- Carries and drives one wheel of a jumping toy car. All places are x, measured from the car's middle along the axle.
- Inner bush: 2.5 mm bore, x = 40 to 42. Outer bush: 4 mm bore, x = 58.3 to 61.3.
- Output gear: plastic, 2.9 mm bore, x = 47.9 to 51.4; it must not slip at 40 mN m.
- Wheel hub: polypropylene, with a socket for a 5 mm hexagon from x = 61.6, 8.2 mm deep. An M2 × 4 screw passes through it, with its head seated at x = 70.9.
- Landing: 100 N across the axle at x = 83, the wheel's outermost place.
- Pulling the wheel out to its wide stance draws on the shaft with about 9 N.
- Free space inboard to x = 36.
- 200,000 a year.

Bending settles this part. With 100 N at x = 83 the inner bush reacts with 123 N. At the outboard end of the gear seat, 10.7 mm away, the shaft is 3 mm thick and sees 1,316 / 2.65 = about 500 MPa. I use boron bolt steel, hardened and tempered.

The diameters step down inboard: a 5 mm hexagon, 3.9 mm in the outer bush, a 3 mm knurl for the gear and 2.4 mm in the inner bush. Bushes and gear therefore all slide on from the tail. That shape suits cold heading, which at 200,000 a year wastes far less steel and time than turning.

A groove at x = 39.3 takes a 1.9 mm clip, which holds the shaft against the 9 N pull. The hexagon's end is tapped M2, 3.6 mm deep, for the hub screw.

The part in OpenSCAD (millimetres):

```openscad
// Wheel shaft. It lies along Z: z here is the brief's x, from the car's middle.
// It runs on both sides of the gears, and is thickest where the wheel's overhang
// bends it. The clip on its tail takes the pull that widens the track.

$fn = 96;
eps = 0.01;

TRACK = 114;
HUB_END = 4.6;
DRIVE_ROOM_X = [42.7, 51.7];
DRIVE_LEVELS = [[43, 45], [45.4, 47.4], [47.9, 51.4]];
INNER_BUSH = [2.5, 5, 2];
OUTER_BUSH = [4, 6.5, 3];
SHAFT_PLAY = 0.1;
SHAFT_KNURL_D = 3;
SHAFT_GRIP = 0.1;
SHAFT_HEX = 5;
SHAFT_HEX_L = 8.2;
CLIP = [1.9, 4.5, 0.5];  // DIN 6799 1.9: groove, outside, thickness
CLIP_X = 39.3;
TAP_DEPTH = 3.6;  // M2
DRILL_DEPTH = 4.4;

SHAFT_HEX_X = TRACK / 2 + HUB_END;
SHAFT_END = SHAFT_HEX_X + SHAFT_HEX_L;
SHAFT_TAIL_D = INNER_BUSH[0] - SHAFT_PLAY;
SHAFT_D = OUTER_BUSH[0] - SHAFT_PLAY;
SHAFT_TIP = CLIP_X - 1;
CLIP_GROOVE = [CLIP_X, CLIP_X + CLIP[2] + 0.05];
SHAFT_SHANK = [
    [0, SHAFT_TIP],
    [SHAFT_TAIL_D / 2 - 0.2, SHAFT_TIP],
    [SHAFT_TAIL_D / 2, SHAFT_TIP + 0.3],
    [SHAFT_TAIL_D / 2, DRIVE_ROOM_X[0]],
    [SHAFT_KNURL_D / 2 - SHAFT_GRIP, DRIVE_LEVELS[1][0]],
    [SHAFT_KNURL_D / 2 - SHAFT_GRIP, DRIVE_LEVELS[2][0]],
    [SHAFT_KNURL_D / 2, DRIVE_LEVELS[2][0] + 0.3],
    [SHAFT_KNURL_D / 2, DRIVE_LEVELS[2][1] + 0.3],
    [SHAFT_D / 2, DRIVE_LEVELS[2][1] + 4],
    [SHAFT_D / 2, SHAFT_HEX_X - 0.25],
    [SHAFT_D / 2 + 0.25, SHAFT_HEX_X],
    [SHAFT_D / 2 + 0.25, SHAFT_HEX_X + eps],
    [0, SHAFT_HEX_X + eps]
];

// A hole down from the mouth, tapped to TAP_DEPTH and drilled to DRILL_DEPTH.
module tapped_hole(mouth) {
    translate([0, 0, mouth - TAP_DEPTH])
        cylinder(d = 2, h = TAP_DEPTH + eps);
    translate([0, 0, mouth - DRILL_DEPTH])
        cylinder(d = 1.6, h = DRILL_DEPTH + eps);
}

module clip_groove() {
    translate([0, 0, CLIP_GROOVE[0]])
        linear_extrude(CLIP_GROOVE[1] - CLIP_GROOVE[0])
            difference() {
                circle(d = SHAFT_D);
                circle(d = CLIP[0]);
            }
}

module shaft() {
    difference() {
        union() {
            rotate_extrude()
                polygon(SHAFT_SHANK);
            translate([0, 0, SHAFT_HEX_X])
                cylinder(r = SHAFT_HEX / 2 / cos(30), h = SHAFT_HEX_L, $fn = 6);
        }
        tapped_hole(SHAFT_END);
        clip_groove();
    }
}

shaft();
```
